- Joins the drive of a laser cutter's carriage to the carriage, and lets its pinion be set into mesh with the rack, 2 mm either way.
- Datum: the drive's axis at the carriage's top face. x points away from the rack, y along it, z up.
- Reducer, above: flange 90 square and 8 thick, four 6.6 holes on a 100 circle at 45 degrees to x, spigot 80 across and 10 high pointing down.
- Carriage: aluminium plate 20 thick with a 74 hole round the axis. It ends at y = 60 and may be tapped beside the hole from x = -40 to 40. An oil fitting's near face is at y = -70.9.
- A fixed block has its face at x = 52. Its M6 jack screw, at y = 0 and z = 6, pushes toward the rack.
- Peak load at the pinion, 48 below the datum: 7.2 N m x 8 x 0.97 / 0.03 m = 1860 N along y, and 680 N along x.
- Some oil and iron dust. 200 a year.

The spigot sets the thickness. It is 80 wide and can't enter the carriage's 74 hole, so in a plate thinner than 10 mm the reducer would stand on its spigot instead of its flange. At 10 mm the spigot would end flush, which leaves nothing for tolerance: a plate milled 0.1 mm thin would already put the reducer on its spigot. So the plate is 10.3 ± 0.1 mm thick, and the spigot ends at least 0.2 mm above the carriage. This lifts the pinion 0.3 mm, on a rack 2 mm wider than itself.

The 80 bore centres the reducer, and four M6 threads on the 100 circle hold it. Four slots, 6.6 wide with 4 mm of travel, let the plate slide square to the rack. They sit at y = ±52, where the 10 mm screw heads clear the reducer's flange by 2 mm. The plate is 120 long, flush with the carriage's edge, and 100 wide, so its rear edge stops 2 mm before the block and uses the whole travel. The jack screw meets that edge within its height.

I take S235 rather than aluminium, which would dent sooner under the screws. A bare head would bear on only 1.7 mm beside its slot, and there even S235 would dent: a fully tightened M6 screw of class 8.8 presses with about 10 kN on 18 mm², or 560 MPa, and S235 bears about 490. So each head stands on a hard washer 12 across and 1.6 thick, which spreads the load over 52 mm², or 190 MPa, and still clears the flange by 1 mm. Screws 25 long then hold 13 mm in the carriage. Slip at peak load is to be tested. The bore needs a fit, so the plate is milled, then blackened, which hardly changes the bore.

The washers come with the screws and aren't drawn below.

The part in OpenSCAD (millimetres):

```openscad
// X reducer plate.

$fn = 96;

reducer_circle = 100;
reducer_spigot = 80;
reducer_spigot_h = 10;
plate_t = reducer_spigot_h + 0.3;  // milled to 0.1 either way, so that the reducer stands on its flange
reducer_thread = 6;
mesh_travel = 4;
x_plate = [100, 120];
x_plate_slots = [50, 104];  // a hard washer 12 across goes under each head
clearance = 6.6;  // M6
corner_r = 5;
eps = 0.01;

module rounded_rectangle(size, r) {
    offset(r = r)
        square([size[0] - 2 * r, size[1] - 2 * r], center = true);
}

module slot(travel, d) {
    hull()
        for (x = [-travel / 2, travel / 2])
            translate([x, 0])
                circle(d = d);
}

difference() {
    linear_extrude(height = plate_t)
        rounded_rectangle(x_plate, corner_r);

    translate([0, 0, -eps])
        linear_extrude(height = plate_t + 2 * eps) {
            circle(d = reducer_spigot, $fn = 192);  // planetary square mount

            for (x = [-1, 1], y = [-1, 1])
                translate([x * x_plate_slots[0] / 2, y * x_plate_slots[1] / 2])
                    slot(mesh_travel, clearance);

            for (a = [45 : 90 : 315])
                rotate(a)
                    translate([reducer_circle / 2, 0])
                        circle(d = reducer_thread);
        }
}
```
